In a three-stage brush gearbox this compound gear takes the motor's drive and passes it on, at 3:1 in each mesh. Heights run from its wheel's motor-side face, away from the motor.

It turns freely on a fixed 2 mm steel pin. A boss of 4.6 mm round the pin reaches 0.75 mm past the datum, into the gear's space. A second boss faces its other end at 8.75 mm.

Teeth are module 0.5, 20 degrees. The motor's pinion, PA6, has 10 teeth shifted by +0.4 and stands 10 mm away, from -0.3 to 3.7 mm. The driven wheel, also PA6, has 36 teeth shifted by -0.3 and stands 12 mm away, from 2.9 to 4.9 mm. Each mesh should have 0.1 mm of backlash.

Speed is up to 1,430 rpm, and a stall puts 27 mN m through the gear. It runs in grease. Make it quiet and cheap; we need 300,000 a year.

Both mating gears are nylon, so this one is acetal, which runs well against it. Moulding makes the wheel and the pinion in one piece, with both sets of teeth in the same mould half so that they run true to each other.

The wheel has 30 teeth, shifted by -0.4, and is 2 mm wide. The pinion has 12, shifted by +0.3, which avoids undercut. It is 3.3 mm long and covers the driven wheel with 0.9 and 0.4 mm to spare. At stall it carries 27 / 3 = 9 N, or 9 / (2 x 0.5 x 0.33) = 27 MPa at the root.

The wheel's middle is sunk 0.9 mm, so the pin's boss fits inside it. Past the pinion a plain 4.2 mm hub runs on to 8.6 mm. That makes the 2.1 mm bore 7.7 mm long, 7.1 mm of it between the lead-ins, and its 0.1 mm of play tilts the wheel's rim by only 0.11 mm. Ending at the pinion would allow 0.21 mm.

The part in build123d (millimetres):

```python
"""First gear. z = 0 is the wheel's motor-side face; the brief's heights run from it toward -z."""

import math
from build123d import *

def polar(radius, angle, centre=(0, 0)):
    return (centre[0] + radius * math.cos(math.radians(angle)), centre[1] + radius * math.sin(math.radians(angle)))


def level(z):
    return Plane.XY.offset(z)


DRAFT = 0.75
LEAD_IN, ROOT_R = 0.3, 0.35
MODULE, PRESSURE_ANGLE = 0.5, 20
FIRST_TEETH = 30
PINION_TEETH = 12
FIRST_SHIFT, LATER_SHIFT = 0.4, 0.3
PINION_THINNING, WHEEL_THINNING = 0.03, 0.07  # 0.1 of backlash in each mesh
WHEEL_W = 2
FIRST_LENGTH = 8.6
FIRST_PINION_W = 3.3
FIRST_HUB_D = 4.2
RIM = 1.3
FIRST_RECESS = 0.9
GEAR_HUB_D = 4.6
GEAR_BORE = 2.1


def teeth(count, shift, thinning):
    """Involute spur teeth with rounded roots; the first tooth lies on +x."""
    pitch_r, alpha = MODULE * count / 2, math.radians(PRESSURE_ANGLE)
    base_r, tip_r, root_r = pitch_r * math.cos(alpha), pitch_r + MODULE * (1 + shift), pitch_r - MODULE * (1.3 - shift)
    thickness = MODULE * (math.pi / 2 + 2 * shift * math.tan(alpha)) - thinning

    def half_angle(r):
        roll = math.acos(min(base_r / r, 1))
        return math.degrees(thickness / (2 * pitch_r) + math.tan(alpha) - alpha - math.tan(roll) + roll)

    foot_r = max(base_r, root_r + 0.3 * MODULE)
    radii = [foot_r + (tip_r - foot_r) * (k / 5) ** 1.5 for k in range(6)]
    step = 360 / count
    with BuildSketch(mode=Mode.PRIVATE) as gear:
        with BuildLine():
            for middle in (k * step for k in range(count)):
                rising = [polar(r, middle - half_angle(r)) for r in radii]
                falling = [polar(r, middle + half_angle(r)) for r in reversed(radii)]
                Spline(rising)
                ThreePointArc(rising[-1], polar(tip_r, middle), falling[0])
                Spline(falling)
                ThreePointArc(falling[-1], polar(root_r, middle + step / 2), polar(foot_r, middle + step - half_angle(foot_r)))
        make_face()
    return gear.sketch


def rim_radius(count, shift):
    return MODULE * (count / 2 - 1.3 - shift) - RIM


def turned(*corners):
    """A half section in the XZ plane, from (radius, z) corners, to revolve about z."""
    with BuildSketch(mode=Mode.PRIVATE) as section:
        Polygon(*corners, align=None)
    return Plane.XZ * section.sketch


def bore_section(d, top, bottom, lead_in=LEAD_IN):
    """A through bore with a lead-in at each end."""
    r = d / 2
    return turned((0, bottom), (r + lead_in, bottom), (r, bottom + lead_in), (r, top - lead_in), (r + lead_in, top), (0, top))


def drafted(sketch, foot_z, top_z, angle=DRAFT, edge_r=0):
    """A plan, raised or hung from foot_z, that narrows toward top_z; edge_r rounds its end."""
    up = 1 if top_z > foot_z else -1
    with BuildPart(mode=Mode.PRIVATE) as bodies:
        for island in sketch.faces():
            with BuildPart() as body:
                extrude(level(foot_z) * island, abs(top_z - foot_z), dir=(0, 0, up))
                draft([face for face in body.faces() if abs(face.normal_at().Z) < 0.5], Plane((0, 0, foot_z), z_dir=(0, 0, up)), angle)
                if edge_r:
                    fillet(body.edges().group_by(Axis.Z)[-1 if up > 0 else 0], edge_r)
    return bodies.part


def circles(centres, d):
    with BuildSketch(mode=Mode.PRIVATE) as plan, Locations(*centres):
        Circle(d / 2)
    return plan.sketch


def web_recess(hub_r, rim_r, face_z, depth):
    """Cores a wheel out between hub and rim, with sloped sides and round corners."""
    lean = abs(depth) / 2
    with BuildSketch(mode=Mode.PRIVATE) as section:
        Polygon((hub_r, face_z), (hub_r + lean, face_z + depth), (rim_r - lean, face_z + depth), (rim_r, face_z), align=None)
        fillet(section.vertices().group_by(Axis.Y)[0 if depth < 0 else -1], ROOT_R)
    return Plane.XZ * section.sketch


rim_r = rim_radius(FIRST_TEETH, FIRST_SHIFT)
with BuildPart() as gear:
    extrude(teeth(FIRST_TEETH, -FIRST_SHIFT, WHEEL_THINNING), -WHEEL_W)
    # The hub is sunk, so that the pin's boss reaches into the wheel, and runs on past the pinion to steady it
    revolve(web_recess(GEAR_HUB_D / 2 - 0.4, rim_r, 0, -FIRST_RECESS - 0.2), Axis.Z, mode=Mode.SUBTRACT)
    Cylinder(GEAR_HUB_D / 2 + 0.5, FIRST_RECESS, align=(Align.CENTER, Align.CENTER, Align.MAX), mode=Mode.SUBTRACT)
    extrude(level(-WHEEL_W) * teeth(PINION_TEETH, LATER_SHIFT, PINION_THINNING), -FIRST_PINION_W)
    add(drafted(circles([(0, 0)], FIRST_HUB_D), -WHEEL_W - FIRST_PINION_W, -FIRST_LENGTH))
    revolve(bore_section(GEAR_BORE, -FIRST_RECESS, -FIRST_LENGTH), Axis.Z, mode=Mode.SUBTRACT)

result = gear.part
```
